- Fixes a plastic insert between the two metal bars of a drive tray's lever, without play. Four per tray: 2,000,000 a year.
- Datum: the stud's own axis and the floor of the counterbore in the bar. The counterbore is 5.2 mm wide and 0.9 mm deep; the head is in view and may not stand out of it.
- Below the floor: 0.9 mm of zinc, a gap of about 0.1 mm, then 2.8 mm of PC-ABS before the insert's hollow begins. Both have a 1.9 mm hole.
- Load: a 30 N thumb push across the axis, shared by two studs. Nothing pulls along the axis in use.
- Goes in from outside, with no access from behind.

With no access from behind, the stud has to hold by its own grip. I make the shank 2.0 mm for the 1.9 mm holes and knurl it, so that it bites into both the zinc and the plastic. Pressed in warm, it leaves the insert no play.

At two million a year this is a cold-headed part in soft C10C steel, with the knurl rolled on afterwards. The head is 4.8 mm wide, 0.2 mm clear all round, and 0.75 mm high, 0.15 mm less than the counterbore's depth. A head of the full 0.9 mm would leave nothing for paint or tolerances: with about 0.02 mm of paint both on top and underneath, and 0.05 mm each from heading and casting, it could stand out by 0.14 mm. At 0.75 mm the head stays at least 0.01 mm below the bar's face. Its rim is rounded 0.2 mm, and the whole stud is painted grey.

The shank is 3.7 mm long. That puts 2.7 mm in the plastic and stops 0.1 mm short of the hollow. At 15 N a stud the plastic carries under 3 MPa. A 0.25 mm chamfer at the tip starts it in the hole.

The model, in CadQuery:

```python
"""Stud."""

import cadquery as cq

STUD_D = 2
STUD_L = 3.7
STUD_HEAD_D = 4.8
STUD_HEAD_H = 0.75              # the counterbore is 0.9 deep, which leaves room for paint and tolerances

# The knurled shank bites into the bar and, pressed in warm, into the insert
stud = (
    cq.Workplane("XY")
    .circle(STUD_HEAD_D / 2)
    .extrude(STUD_HEAD_H)
    .faces("<Z")
    .workplane()
    .circle(STUD_D / 2)
    .extrude(STUD_L)
    .faces("<Z")
    .edges()
    .chamfer(0.25)
    .faces(">Z")
    .edges()
    .fillet(0.2)
)

result = stud
```
